Wheel rim for an outdoor patrol robot of up to 100 kg on four solid tyres. Distances are along the axle from the tyre's middle plane, outward positive.

- Tyre: 270 x 72 mm, stretched on. It needs a 198 mm seat between two lips of 208 mm, 4 mm wide each, 64 mm over all.
- Hub: a 70 mm face at +4 mm, a 40 mm pilot that reaches to +23 mm, and five M6 threads on a 56 mm circle. A dealer must be able to take the wheel off from outside.
- Loads: 1,000 N upward in a shock, and 400 N sideways at the ground in a skid.
- Rain, grit and road salt.
- 480 a year, with little money for tools.

At 480 a year a sand pattern pays, while a metal die would not, and turning each rim from solid would waste most of the bar. So it is an A356 casting, turned where tyre and hub sit.

The hub's face lies 4 mm outside the tyre's middle. The web follows it, 10 mm thick from +6 to +16 mm, and swells to a 16 mm boss under the screws. Five spokes, 24 mm wide, stand in line with the five M6 holes. The skid puts 400 × 135 = 54 N m on the wheel. If only two spokes take it, each sees 27 N m on 24 x 10 mm, about 68 MPa.

For the sand, the inside opens from 185 mm with 2° of draft both ways, and the windows taper by 3° with 8 mm corners. The wall under the tyre's seat stays over 5 mm. A 1 mm lead-in helps the rim on to the pilot.

The model, in CadQuery:

```python
"""Rim."""

import math
import cadquery as cq

CLEAR = {3: 3.4, 4: 4.5, 5: 5.5, 6: 6.6, 8: 9}
RIM_D, RIM_SEAT_D, RIM_W, RIM_LIP = 208, 198, 64, 4
RIM_INSIDE_D, RIM_WEB, RIM_BOSS = 185, (6, 16), (76, 4, 20)
SPOKES, SPOKE_W, WINDOW_R = 5, 24, (45, 86)
HUB_PILOT = 40
HUB_PCD = 56
LEAD_IN = 1


def rim_body():
    half, inside, (boss_d, boss_in, boss_out) = RIM_W / 2, RIM_INSIDE_D / 2, RIM_BOSS
    slope = math.tan(math.radians(2))
    lip, seat, bore = RIM_D / 2, RIM_SEAT_D / 2, HUB_PILOT / 2
    tread = [
        (lip, -half), (lip, RIM_LIP - half), (seat, RIM_LIP - half),
        (seat, half - RIM_LIP), (lip, half - RIM_LIP), (lip, half),
    ]
    section = [
        (bore, boss_in + LEAD_IN),
        (bore + LEAD_IN, boss_in),
        (boss_d / 2, boss_in),
        (boss_d / 2 + RIM_WEB[0] - boss_in, RIM_WEB[0]),
        (inside, RIM_WEB[0]),
        (inside + (RIM_WEB[0] + half) * slope, -half),
        *tread,
        (inside + (half - RIM_WEB[1]) * slope, half),
        (inside, RIM_WEB[1]),
        (boss_d / 2 + boss_out - RIM_WEB[1], RIM_WEB[1]),
        (boss_d / 2, boss_out),
        (bore, boss_out),
    ]
    return (
        cq.Workplane("XZ")
        .polyline(section)
        .close()
        .revolve(360, (0, 0), (0, 1))
        .edges()
        .filter(lambda e: e.geomType() == "CIRCLE" and abs(e.radius() - inside) < 0.01)
        .fillet(4)
    )


def rim_windows():
    windows = (
        cq.Sketch()
        .circle(WINDOW_R[1])
        .circle(WINDOW_R[0], mode="s")
        .parray(sum(WINDOW_R) / 2, 0, 360, SPOKES)
        .rect(WINDOW_R[1], SPOKE_W, mode="s")
        .reset()
        .vertices()
        .fillet(8)
        .reset()
    )
    return (
        cq.Workplane("XY", origin=(0, 0, RIM_WEB[0]))
        .placeSketch(windows)
        .extrude(RIM_WEB[1] - RIM_WEB[0], taper=3)
        .rotate((0, 0, 0), (0, 0, 1), 36)
    )


rim = (
    rim_body()
    .cut(rim_windows())
    .copyWorkplane(cq.Workplane("XY", origin=(0, 0, RIM_BOSS[2])))
    .polarArray(HUB_PCD / 2, 36, 360, SPOKES)
    .hole(CLEAR[6], RIM_BOSS[2])
)

result = rim
```
